Lower half of the nose pod of a 24 g model airplane. Datum: x from the centre line, y aft of the nose, z above the spine's axis; mm.
- Spine: 2 square tube, front end at y 50.5; four 0.38 leads emerge there.
- Cover seam, half width/z: 7.4/4.4 at y 20, 8.8/5.3 at y 40, 8.9/5.3 at y 50. Cover posts stand at z 2, x ±2.5, y 17.6, screwed from below; 1.4 pegs at x ±6.7, y 55.6 reach z 2.95.
- Soft nose: its tongue lies on z 2, back to y 20.5; its rear face, which meets the tray, leans 15° from upright, at y 14.3 at z 2 and farther aft below.
- Cell: 11 wide, y 20.7 to 48.7, underside z −0.15 on 1.1 pads; z 2.05 ahead of y 25.2.
- Board: underside z 8.35, 1.4 screws at x ±4.3, y 50.7.
- Charging socket: 7.5 wide, y 52.3 to 57.3, z 5.9 to 8.35, pushed forward with 35 N.
- Paper-wing clip: below z −2, but for two 2.9 pegs that stand in the counterbores of the cover's screws up to z −0.8; screw at y 22.6; the paper's fold must be spread near y 53.
- Crash: 50 N into the spine.
- The wing's notch ends at y 59.
- 50,000 a year.

The tray must be light yet pass a plug's push and a crash into small areas. I mould it in nylon, which is tough at a 0.75 mm wall.

The spine's socket is 7 mm deep and 2.2 mm square, which leaves a glue gap. Eight crush ribs centre the tube and fix its twist. In a crash its end bears on a shoulder of about 2.5 mm²: 50 N makes 20 MPa. A 1.4 mm hole beyond lets the leads out.

Two stops stand 0.15 mm ahead of the charging socket and merge with the board's bosses, so they back up its solder joints. A cross frame ties the bosses to the spine's socket and the side walls.

The bulkhead at z 2 carries the tongue and the cover's posts, with counterbores beneath for the screw heads. The peg holes grip on three narrow lands between flutes. Below the floor are a spigot for the clip and a 0.9 mm fin that spreads the paper. Only the spine's socket needs a slide.

CAD program (CadQuery, mm):

```python
"""Tray."""

import cadquery as cq
from math import cos, hypot, radians, sin, tan

DRAFT = 1  # degrees; posts, ribs and the pins of holes take 0.6 of it on each side
PILOT_D, CLEAR_D, COUNTERBORE_D = 1.1, 1.6, 3
POD_SCREW_L = 5
CLIP_SCREW_L = 4
SPINE_W = 2
SPINE_FRONT = 50.5
SOCKET_W = SPINE_W + 0.2  # with the glue gap
SOCKET_OUT, SOCKET_LEAD, SOCKET_WIRE_D, SOCKET_SHOULDER = 3.6, 0.25, 1.4, 0.65
SOCKET_RIB_AT, SOCKET_RIB_R, SOCKET_GRIP = 0.55, 0.3, 0.08  # two crush ribs on each flat centre and clock the spine
POD_ROWS = [  # station, seam half width, seam height, floor half width
    (10, 6.2, 3.6, 4.4),
    (20, 7.4, 4.4, 5.2),
    (30, 8.3, 5.0, 5.8),
    (40, 8.8, 5.3, 6.2),
    (50, 8.9, 5.3, 6.4),
    (60, 8.7, 5.1, 6.3),
]
POD_FLOOR, POD_REAR, POD_REAR_SEAM = -2, 58, 5.15
POD_LAND, POD_EDGE_R = 0.5, 0.5  # upright band below the seam; edges of the floor
TRAY_WALL = 0.75
TRAY_REAR_LEAN = 6
REAR_WALL_RATIO = 1.05  # the rear wall, which carries the socket, is a little thicker
JOINT_Y, JOINT_Z, JOINT_LEAN = 12.3, 9.35, 15  # slanted joint with the soft tip, from the roof down
POST_X = 2.5
POST_Y = 17.6
POST_FOOT = 2
POD_SCREW_Z = POST_FOOT - 0.8
BULKHEAD_REAR = 19.8
PEG_X = 6.7
PEG_Y = 55.6
PEG_D = 1.4
PEG_L = 2.2
PEG_GRIP, PEG_FLUTE_D, PEG_ROOT = 0.1, 0.9, 0.2  # each peg has a blend at its root, and is gripped by three narrow lands that yield into the flutes between them
FOLD_FIN_Y, FOLD_FIN_L, FOLD_FIN_H, FOLD_FIN_T = 53, 6, 4, 0.9  # spreads the fold of a paper wing
NOSE_Z, NOSE_T, CHIN_Y = 6.1, 0.9, 16  # the underside runs on to the tray's floor at the chin
CLIP_SCREW_Y, CLIP_SCREW_Z, CLIP_SEAT_Z, CLIP_BOSS_TOP, BOSS_D = 22.6, -3.4, -2.7, 1.75, 2.8
CELL_T = 6
HEADER_H = 1.4
PAD_T = 1.5
PAD_SQUEEZE = 0.4
CELL_Z = POD_FLOOR + TRAY_WALL + PAD_T - PAD_SQUEEZE
BOARD_Z, BOARD_T = CELL_Z + CELL_T + PAD_T - PAD_SQUEEZE + HEADER_H, 0.8
BOARD_TOP = BOARD_Z + BOARD_T
BOARD_SCREW_X, BOARD_SCREW_Y = 4.3, 50.7  # the board is screwed to two bosses of the tray
CRADLE_PLAY, CRADLE_T, CRADLE_LAP, CRADLE_H = 0.15, 0.9, 0.7, 1.4  # the tray's seat round the charging socket guides the board in, and stops the socket if a plug's push shifts it
USB_W, USB_H, USB_L, USB_MOUTH = 7.5, 2.45, 5, 57.3  # micro-USB B receptacle
USB_Z = BOARD_Z - USB_H


def across(half, station, round_ends):
    """A section square to the spine, from its half on +x."""
    points = half + [(-x, z) for x, z in reversed(half)]
    section = cq.Wire.makePolygon([cq.Vector(x, station, z) for x, z in points], close=True)
    ends = [v for v in section.Vertices() if abs(v.Z - half[-1][1]) < 1e-6]
    return section.fillet2D(round_ends, ends)


def tapered(x, y, width, length, root, end):
    """A rib or block that narrows by the draft from the height of its root to that of its end."""
    less = 2 * abs(end - root) * tan(radians(DRAFT * 0.6))
    return (
        cq.Workplane("XY", origin=(x, y, root))
        .rect(width, length)
        .workplane(offset=end - root)
        .rect(width - less, length - less)
        .loft()
    )


def post(x, y, d, end, root):
    """A round post, or the pin of a hole, of diameter d at its end, which widens by the draft toward its root."""
    height = abs(root - end)
    root_r = d / 2 + height * tan(radians(DRAFT * 0.6))
    return cq.Workplane(obj=cq.Solid.makeCone(d / 2, root_r, height, cq.Vector(x, y, end), cq.Vector(0, 0, root - end)))


def beyond(origin, normal):
    """The space on the normal's side of a plane that runs along x."""
    plane = cq.Plane(origin=origin, xDir=(1, 0, 0), normal=normal)
    return cq.Workplane(plane).box(200, 200, 100, centered=(True, True, False))


JOINT = beyond((0, JOINT_Y, JOINT_Z), (0, cos(radians(JOINT_LEAN)), sin(radians(JOINT_LEAN))))
CHIN = beyond((0, CHIN_Y, POD_FLOOR), (0, NOSE_Z - NOSE_T / 2 - POD_FLOOR, CHIN_Y))


def pod_body(wall=0):
    """The pod below its seam. With a wall: the room inside, open to the front and past the seam."""
    sections = []
    for station, seam_w, seam_z, floor_w in POD_ROWS:
        knee = seam_z - POD_LAND
        lean = (seam_w - floor_w) / (knee - POD_FLOOR)
        inset = wall * hypot(1, lean)
        half = [
            (seam_w - wall, seam_z + (4 if wall else 0)),
            (seam_w - wall, knee + (inset - wall) / lean),
            (floor_w - inset + lean * wall, POD_FLOOR + wall),
        ]
        sections.append(across(half, station, POD_EDGE_R))
    lean = radians(TRAY_REAR_LEAN)
    rear = beyond((0, POD_REAR - wall * REAR_WALL_RATIO, POD_REAR_SEAM), (0, -cos(lean), sin(lean)))
    body = cq.Workplane(obj=cq.Solid.makeLoft(sections)).intersect(rear)
    if not wall:
        body = body.intersect(JOINT).intersect(CHIN)
    return body


def spine_socket(mouth, bottom, wire_to):
    """The square socket of the spine, with its lead-in, its crush ribs and the hole for the leads beyond its shoulder."""
    mouth_w = SOCKET_W + 2 * SOCKET_LEAD
    hole = (
        cq.Workplane("XZ", origin=(0, mouth + 1, 0))
        .rect(mouth_w, mouth_w)
        .workplane(offset=1)
        .rect(mouth_w, mouth_w)
        .workplane(offset=SOCKET_LEAD)
        .rect(SOCKET_W, SOCKET_W)
        .workplane(offset=mouth - SOCKET_LEAD - bottom)
        .rect(SOCKET_W, SOCKET_W)
        .loft(ruled=True)
    )
    rib_at, rib_l = (SPINE_W - SOCKET_GRIP) / 2 + SOCKET_RIB_R, mouth - bottom - 2 * SOCKET_LEAD
    rib = (
        cq.Workplane("XY")
        .polyline([(0, 0), (SOCKET_RIB_R, 0), (SOCKET_RIB_R, rib_l - 0.5), (SOCKET_RIB_R / 3, rib_l), (0, rib_l)])
        .close()
        .revolve(360, (0, 0, 0), (0, 1, 0))
    )
    for angle in (0, 90, 180, 270):
        for z in (-SOCKET_RIB_AT, SOCKET_RIB_AT):
            hole = hole.cut(rib.translate((rib_at, bottom, z)).rotate((0, 0, 0), (0, 1, 0), angle))
    wire_hole = cq.Workplane("XZ", origin=(0, bottom, 0)).circle(SOCKET_WIRE_D / 2).extrude(bottom - wire_to)
    return hole.union(wire_hole)


TRAY_SOCKET = (POD_REAR - POD_REAR_SEAM * tan(radians(TRAY_REAR_LEAN)), SPINE_FRONT, SPINE_FRONT - SOCKET_SHOULDER - 0.2)


def make_tray():
    floor, block_top, socket_front = POD_FLOOR + TRAY_WALL / 2, POD_REAR_SEAM - 0.15, SPINE_FRONT - SOCKET_SHOULDER
    cradle_x, cradle_y, lean = USB_W / 2 + CRADLE_PLAY, USB_MOUTH - USB_L - CRADLE_PLAY, (USB_Z - floor) * tan(radians(DRAFT * 0.6))

    fittings = (
        tapered(0, (JOINT_Y + BULKHEAD_REAR) / 2, 20, BULKHEAD_REAR - JOINT_Y, floor, POST_FOOT)  # bulkhead under the tip's tongue
        .union(post(0, CLIP_SCREW_Y, BOSS_D, CLIP_BOSS_TOP, floor))
        .union(tapered(0, (socket_front + POD_REAR) / 2, SOCKET_OUT, POD_REAR - socket_front, floor, SOCKET_OUT / 2))
        .union(tapered(0, BOARD_SCREW_Y, 20, TRAY_WALL, floor, SOCKET_OUT / 2 - 0.2))  # frame that ties the socket into the bosses and side walls
        .union(tapered(0, POD_REAR - 2.5, 0.8, 5, SOCKET_OUT / 2, USB_Z))  # backs the charging socket
    )
    for x in (-1, 1):
        fittings = fittings.union(post(x * BOARD_SCREW_X, BOARD_SCREW_Y, BOSS_D, BOARD_Z, floor))
        fittings = fittings.union(tapered(x * (BOARD_SCREW_X + 3), BOARD_SCREW_Y, 6, TRAY_WALL, floor, block_top - 0.3))
        for inner, rear in ((cradle_x, PEG_Y - 1), (cradle_x - CRADLE_LAP, cradle_y)):  # cheek beside the charging socket, and stop ahead of it
            outer, front = cradle_x + CRADLE_T, BOARD_SCREW_Y + 0.2
            fittings = fittings.union(
                tapered(x * (inner + outer) / 2, (front + rear) / 2, outer - inner + 2 * lean, rear - front + 2 * lean, floor, USB_Z + CRADLE_H)
            )
        fittings = fittings.union(tapered(x * (PEG_X + 0.25), PEG_Y + 0.5, 4.5, 4, floor, block_top))  # corner blocks for the canopy's pegs
    fittings = fittings.intersect(pod_body(TRAY_WALL / 2)).intersect(JOINT).intersect(CHIN)

    fold_fin = (
        tapered(0, FOLD_FIN_Y, FOLD_FIN_T, FOLD_FIN_L, floor, POD_FLOOR - FOLD_FIN_H)
        .faces("<Z")
        .edges("|X")
        .chamfer(1.2)
    )
    tray = (
        pod_body()
        .cut(pod_body(TRAY_WALL))
        .union(fittings)
        .union(post(0, CLIP_SCREW_Y, BOSS_D, CLIP_SEAT_Z, floor))  # spigot for the clip
        .union(fold_fin)
        .cut(spine_socket(*TRAY_SOCKET))
    )
    for x in (-POST_X, POST_X):
        tray = tray.cut(post(x, POST_Y, COUNTERBORE_D, POD_SCREW_Z, POD_FLOOR - 1))
        tray = tray.cut(cq.Workplane("XY", origin=(x, POST_Y, POST_FOOT)).circle(CLEAR_D / 2).extrude(-2))
    tray = tray.cut(
        cq.Workplane("XY", origin=(0, CLIP_SCREW_Y, CLIP_SEAT_Z))
        .circle(PILOT_D / 2)
        .extrude(CLIP_SCREW_Z + CLIP_SCREW_L + 0.5 - CLIP_SEAT_Z)
    )
    flute_at = PEG_FLUTE_D / 2 - 0.05
    for side in (-1, 1):
        mouth = cq.Plane(origin=(side * PEG_X, PEG_Y, block_top), xDir=(-side, 0, 0), normal=(0, 0, -1))
        bore = cq.Workplane(mouth).circle((PEG_D - PEG_GRIP) / 2).extrude(PEG_L + 0.2)
        for angle in (0, 120, 240):
            flute = (
                cq.Workplane(mouth)
                .moveTo(flute_at * cos(radians(angle)), flute_at * sin(radians(angle)))
                .circle(PEG_FLUTE_D / 2)
                .extrude(PEG_L + 0.2)
            )
            bore = bore.union(flute)
        blend = cq.Solid.makeCone(PEG_D / 2 + PEG_ROOT, PEG_D / 2 - PEG_ROOT, 2 * PEG_ROOT, mouth.origin, mouth.zDir)
        tray = tray.cut(bore).cut(cq.Workplane(obj=blend))
        tray = tray.cut(post(side * BOARD_SCREW_X, BOARD_SCREW_Y, PILOT_D, BOARD_TOP - POD_SCREW_L - 1, BOARD_Z))
    return tray


result = make_tray()
```
